Inside a pool cleaner's drive, a thin pipe must stay central in a wider one while water pulses through the space between them. The inner pipe is 28.5 mm across; from the upper side of its flange, a retaining bead 0.6 mm high starts 6 mm further along. The outer pipe's bore is 56.5 mm there and slides over from the open end. At least 500 mm² of the space must stay free for the flow. The part goes on by hand, lives in chlorinated water at up to 35 °C, shakes at about 6 Hz, and is needed 60,000 times a year.

A solid spacer would block the flow and would rattle or jam with every change in the two bores. This ring has a slim hub and four curved arms that act as springs. Their tips reach a radius of about 28.5 mm, slightly more than the 28.25 mm bore, so they press lightly all round and take up the play that 6 Hz would turn into wear. The arms are 1.8 mm thick, and well over 1,000 mm² stays open between them.

The hub is 6 mm high, to fit between flange and bead, with a wall of about 2 mm. A 2 mm slit lets it spread over the 0.6 mm bead and close behind it. PP suits the spring action and the chlorine. Everything can be drawn in one direction, so a plain two-plate injection mould is enough.

CAD program (CadQuery, mm):

```python
"""Compression ring. A slit ring whose four springy arms centre the inner pipe in the outer one, and let the water past."""

import cadquery as cq

INNER_R = 14.25
SPRING_RING = (6, 4, [(15.3, 0), (19.3, 6.9), (20.7, 13.9), (20.1, 19.2)], 1.8)  # height, arms, an arm's middle line, its thickness


def strip(points, width, height, grow=0.0):
    """The outline of a strip along a curve, at a height; grown outward."""
    line = cq.Edge.makeSpline([cq.Vector(x, y, 0) for x, y in points])
    sides = [
        [line.positionAt(u) + line.tangentAt(u).cross(cq.Vector(0, 0, way * width / 2)) for u in (0, 0.25, 0.5, 0.75, 1)]
        for way in (1, -1)
    ]
    ring = sides[0] + sides[1][::-1]
    moved = []
    for a, b, c in zip(ring[-1:] + ring, ring, ring[1:] + ring[:1]):
        m, n = ((q - p).normalized().cross(cq.Vector(0, 0, 1)) for p, q in ((a, b), (b, c)))
        p = b + (m + n) * (grow / max(1 + m.dot(n), 0.3))
        moved.append((p.x, p.y))
    return (
        cq.Workplane("XY", origin=(0, 0, height))
        .moveTo(*moved[0])
        .spline(moved[1:5], includeCurrent=True)
        .lineTo(*moved[5])
        .spline(moved[6:], includeCurrent=True)
        .close()
        .val()
    )


high, arms, line, thick = SPRING_RING

ring = (
    cq.Workplane("XZ")
    .polyline([(INNER_R + 2.3, 0), (INNER_R + 2.2, high), (INNER_R + 0.19, high), (INNER_R + 0.12, 0)])
    .close()
    .revolve(360, (0, 0, 0), (0, 1, 0))
)

arm = cq.Workplane(obj=cq.Solid.makeLoft([strip(line, thick, 0), strip(line, thick, high, -0.07)], True))
for i in range(arms):
    ring = ring.union(arm.rotate((0, 0, 0), (0, 0, 1), i * 360 / arms))

slit = (
    cq.Workplane("XY", origin=(14.5, 0, 0))
    .rect(5, 2)
    .workplane(offset=high)
    .rect(5 + 2 * 0.07, 2 + 2 * 0.07)
    .loft(ruled=True)
    .rotate((0, 0, 0), (0, 0, 1), -30)
)

result = ring.cut(slit)
```
